At the inner end of a lifting arm's 100 × 60 mm tube, a hub turns about a hanging vertical spindle and carries 1.65 kN·m. Heights are from the tube's centreline. Two tapered bearings, 60 × 95 × 23 mm with cups 17.5 mm wide, have their outer faces at +57 and −49; the lower is set by a 14 mm high nut whose locking screws need a key from the side. The spindle and its end bolt reach down to −76.4. A 95 mm lip seal, 10 mm wide, lies above the upper bearing. A brake disc lies on top at +69, on six M8 screws of an eight-place 112 mm circle, omitting the two places beside the side away from the arm. A cover closes the bottom with four M5 screws on the same circle. Grease is fed in on the machine. Forty a year.

With the load centres about 100 mm apart, each bearing takes some 16 kN. The cups sit against shoulders at +34 and −26, and 5 mm of step backs each one.

The hub is turned from S355 hollow bar, 130 mm outside. The wall beside the 95 mm seats is 17.5 mm, enough for M8 threads on the 112 mm circle with over 4 mm on either side. Both seats are finished in one set-up after the arm is welded, since weld heat would distort them.

- The upper seat runs out to the top and also holds the seal.
- Below, the bore opens to 95.5 mm beyond a 19 mm seat, so the cup slides freely until its last stretch.
- The hub ends at −81, which clears the end bolt by 4.6 mm.
- One M10x1 hole at −56 serves the grease nipple. With the nipple out, a key reaches the nut's locking screws.

The model, in build123d:

```python
"""Elbow hub."""

from math import cos, radians, sin
from build123d import *

PITCH = {4: 0.7, 5: 0.8, 6: 1, 8: 1.25, 10: 1.5, 12: 1.75, 16: 2, 20: 2.5, 24: 3}
NIPPLE_D = 10
N7 = 0.03
B32012 = (60, 95, 23, 17.5)
ELBOW_NUT = (60, 80, 14, 2)
ELBOW_PCD = 112
ELBOW_HUB_D, ELBOW_HUB_TOP, ELBOW_HUB_END = 130, 69, -81
ELBOW_UPPER = 34
ELBOW_LOWER = -26
CUP_SEAT_L, CUP_RELIEF = 19, 0.5  # on the side of the nut, the cup slides in freely as far as its seat
ELBOW_NIPPLE_Z = ELBOW_LOWER - B32012[2] - ELBOW_NUT[2] / 2  # with the nipple out, a key reaches the locking screws of the nut
DOWN = (Align.CENTER, Align.CENTER, Align.MAX)
FLIP = Rot(180, 0, 0)
NEAR = Rot(90, 0, 0)


def polar(radius, angle):
    return radius * cos(radians(angle)), radius * sin(radians(angle))


def circle_of(diameter, count, start=0):
    return [polar(diameter / 2, start + 360 * k / count) for k in range(count)]


def at(points, z=0, frame=Location()):
    """Places on a face of the frame."""
    return [frame * Pos(x, y, z) for x, y in points]


def drill(places, diameter, depth):
    with Locations(*places):
        Cylinder(diameter / 2, depth, align=DOWN, mode=Mode.SUBTRACT)


def tap(places, diameter, depth, pitch=None, run_out=3):
    """A blind thread, drilled some pitches deeper."""
    pitch = pitch or PITCH[diameter]
    drill(places, diameter, depth)
    drill(places, round((diameter - pitch) * 20) / 20, depth + run_out * pitch)


def turned(start, outside, inside=(), edge=1.0):
    """Half section of a turned piece. Steps are (diameter, up to z), from start; outside corners are chamfered."""
    def flank(steps):
        heights = [start, *(z for _, z in steps)]
        return [(d / 2, z) for k, (d, _) in enumerate(steps) for z in heights[k:k + 2]]
    corners = flank(outside) + flank(inside or [(0, outside[-1][1])])[::-1]
    points = []
    for a, b, c in zip(corners[-1:] + corners, corners, corners[1:] + corners[:1]):
        before, here, after = Vector(a), Vector(b), Vector(c)
        if b[0] and (here - before).cross(after - here).Z > 0 and min((here - before).length, (after - here).length) > 1.2 * edge:
            points += [here + (before - here).normalized() * edge, here + (after - here).normalized() * edge]
        else:
            points.append(here)
    with BuildSketch(Plane.XZ) as section:
        Polygon(*points, align=None)
    return section.sketch


ELBOW_DISC_SCREWS = circle_of(ELBOW_PCD, 8, 202.5)[1:7]  # an end-stop block on the brake disc stands in the place of the other two
ELBOW_CAP_SCREWS = circle_of(ELBOW_PCD, 4, 45)
ELBOW_NIPPLE = Pos(0, -ELBOW_HUB_D / 2, ELBOW_NIPPLE_Z) * NEAR

seat = B32012[1] - N7
with BuildPart() as hub:
    revolve(turned(ELBOW_HUB_END, [(ELBOW_HUB_D, ELBOW_HUB_TOP)], [(B32012[1] + CUP_RELIEF, ELBOW_LOWER - CUP_SEAT_L), (seat, ELBOW_LOWER), (seat - 10, ELBOW_UPPER), (seat, ELBOW_HUB_TOP)]), Axis.Z)
    tap(at(ELBOW_DISC_SCREWS, ELBOW_HUB_TOP), 8, 15)
    tap(at(ELBOW_CAP_SCREWS, -ELBOW_HUB_END, FLIP), 5, 11)
    drill([ELBOW_NIPPLE], NIPPLE_D, ELBOW_HUB_D / 2)

result = hub.part
```
